A small home robot needs a dark, glossy face that hides the works behind it and lets two lamps show as eyes. Measured from the centre of its ball-shaped head (53 mm radius, Z forward), the white front shell offers an oval recess about 55.5 x 35.6 mm, centred 32.5 mm up, a little wider above its middle, with a floor of 52 mm radius and flanks that run toward a point 19.5 mm up and 5 mm back. Two posts behind it, at X ±11 and 26.5 mm up, have 2.6 mm holes along Z and end at Z 38; the 3 mm lamps point along Z at X ±18, 34.5 mm up, with their tips at Z 36.6. Fingers will press and scratch it indoors, no fixing may show, and 50,000 are needed a year.

Polycarbonate moulds with a deep gloss and takes pressing fingers without cracking. But it scratches easily, and dark gloss shows the marks, so a bare face would miss that need. Its front therefore gets a clear UV-cured hard coat, about 0.01 mm thick, before the visor is staked; the pegs stay bare. The visor is a 1.5 mm shell on the recess's 52 mm ball, so its face stands 0.5 mm proud of the head. Its edge follows the recess's flanks with a gap of about 0.15 mm at the bottom and sides, which opens to about 0.3 mm at the upper corners.

Screws would show and glue could creep into the gap. I mould two 2.4 mm pegs on the back instead. They pass through the posts and are heat-staked to heads 4 mm across and 1 mm thick, which overlap the 2.6 mm holes by 0.7 mm all round. A solid peg would be 2.5 mm thick at its root, on a 1.5 mm wall, so it would pull a sink mark into the gloss and show. Each is therefore a cross of two ribs, still 2.4 mm across but 0.8 mm thick at the root, about half the wall. Until it is staked, 5.5 mm of it stands beyond the post: about 13.4 mm³, for a head of 12.6 mm³ and a little that sinks between the ribs.

The lamps pass through 3.2 mm holes and their tips end level with the face, so they read as clear points and not as a glow behind dark plastic. The face slopes there, so their round ends stand up to 0.4 mm proud on the upper outer side. Holes and pegs all run along Z, so the mould needs no slides.

The model, in CadQuery:

```python
"""Visor. The origin lies 48.5 mm below the head's centre, with Y up and Z forward.
It is drawn with its pegs staked; staked = False gives it as moulded, with straight, longer pegs.
Its front gets a clear hard coat before staking, which isn't drawn."""

from math import cos, radians, sin, sqrt, tan
import cadquery as cq

DRAFT = 0.6
SIDES = (1, -1)  # the robot's left (+X) and right
HEAD_R = 53
HEAD_Y = 48.5
VISOR_W, VISOR_H, VISOR_Y, VISOR_EGG = 55, 35.4, 81, 0.09  # it is a little wider above its middle
VISOR_T = 1.5
VISOR_SUNK = 1
VISOR_APEX = cq.Vector(0, 68, -5)  # the flanks of visor and seat run toward this point
PEGS, PEG_D, PEG_SEAT = [(s * 11, 75) for s in SIDES], 2.4, 38  # heat stakes
PEG_HEAD_D, PEG_HEAD_H = 4, 1
PEG_RIB, PEG_ROOT, PEG_SPARE = 0.8, 44.5, 5.5  # each peg is a cross of ribs, so thick at its root that the gloss doesn't sink; Z within the wall; length that melts into the head
EYE_X = 18
EYE_Y = 83
EYE_TIP = 36.6
LED_D = 3
EYE_BOARD_Z = 22


def taper(at, d, tip, root):
    """A drafted boss or core pin along Z: d across at its tip, and wider toward its root."""
    length = abs(root - tip)
    return cq.Solid.makeCone(d / 2, d / 2 + length * tan(radians(DRAFT)), length, cq.Vector(at[0], at[1], tip), cq.Vector(0, 0, root - tip))


def cored(at, d, mouth, end):
    """A drafted hole along Z: d across at its mouth, and narrower toward its end."""
    return taper(at, d - 2 * abs(end - mouth) * tan(radians(DRAFT)), end, mouth)


def block(at, w, tip, root):
    """A drafted square block along Z: w wide at its tip, and wider toward its root."""
    grow = abs(root - tip) * tan(radians(DRAFT))
    return (
        cq.Workplane("XY", origin=(at[0], at[1], tip))
        .rect(w, w)
        .workplane(offset=root - tip)
        .rect(w + 2 * grow, w + 2 * grow)
        .loft(ruled=True)
    )


def dome(radius):
    """A ball about the head's centre."""
    return cq.Workplane(cq.Plane(origin=(0, HEAD_Y, 0), xDir=(0, -1, 0), normal=(1, 0, 0))).sphere(radius)


def visor_cone(more):
    """The visor's outline on the head, more wider all round, drawn out to a cone."""
    outline = []
    for angle in map(radians, range(-90, 270, 15)):
        x = (VISOR_W / 2 + more) * cos(angle) * (1 + VISOR_EGG * sin(angle))
        y = VISOR_Y + (VISOR_H / 2 + more * (1 - 0.6 * max(sin(angle), 0) ** 2)) * sin(angle)
        outline.append(cq.Vector(x, y, sqrt(HEAD_R**2 - x**2 - (y - HEAD_Y) ** 2)) - VISOR_APEX)
    wires = []
    for reach in (10, 65):
        points = [ray * (reach / ray.z) + VISOR_APEX for ray in outline]
        wires.append(cq.Wire.assembleEdges([cq.Edge.makeSpline(points, periodic=True, parameters=list(range(25)))]))
    return cq.Workplane(obj=cq.Solid.makeLoft(wires, True))


staked = True

inner = HEAD_R - VISOR_SUNK
tail, corner = PEG_SEAT - (PEG_HEAD_H if staked else PEG_SPARE), (PEG_RIB + PEG_D) / 2
pegs = cq.Workplane("XY")
for at in PEGS:
    pegs = pegs.union(cq.Workplane(obj=cored(at, PEG_D, PEG_SEAT, tail)).union(cq.Workplane(obj=taper(at, PEG_D, PEG_SEAT, HEAD_R))))
for x, y in PEGS:
    for i in SIDES:
        for j in SIDES:
            pegs = pegs.cut(block((x + i * corner, y + j * corner), PEG_D, PEG_ROOT, tail - 1))  # leaves the cross
pegs = pegs.intersect(dome(inner + VISOR_T / 2))
if staked:
    pegs = pegs.union(
        cq.Workplane("XY", origin=(0, 0, PEG_SEAT - PEG_HEAD_H)).pushPoints(PEGS).circle(PEG_HEAD_D / 2).extrude(PEG_HEAD_H)
    )

visor = dome(inner + VISOR_T).intersect(visor_cone(0)).cut(dome(inner)).union(pegs)
for s in SIDES:
    visor = visor.cut(cq.Workplane(obj=taper((s * EYE_X, EYE_Y), LED_D + 0.2, EYE_TIP + 3, EYE_BOARD_Z)))  # the lamps end in its face

result = visor
```
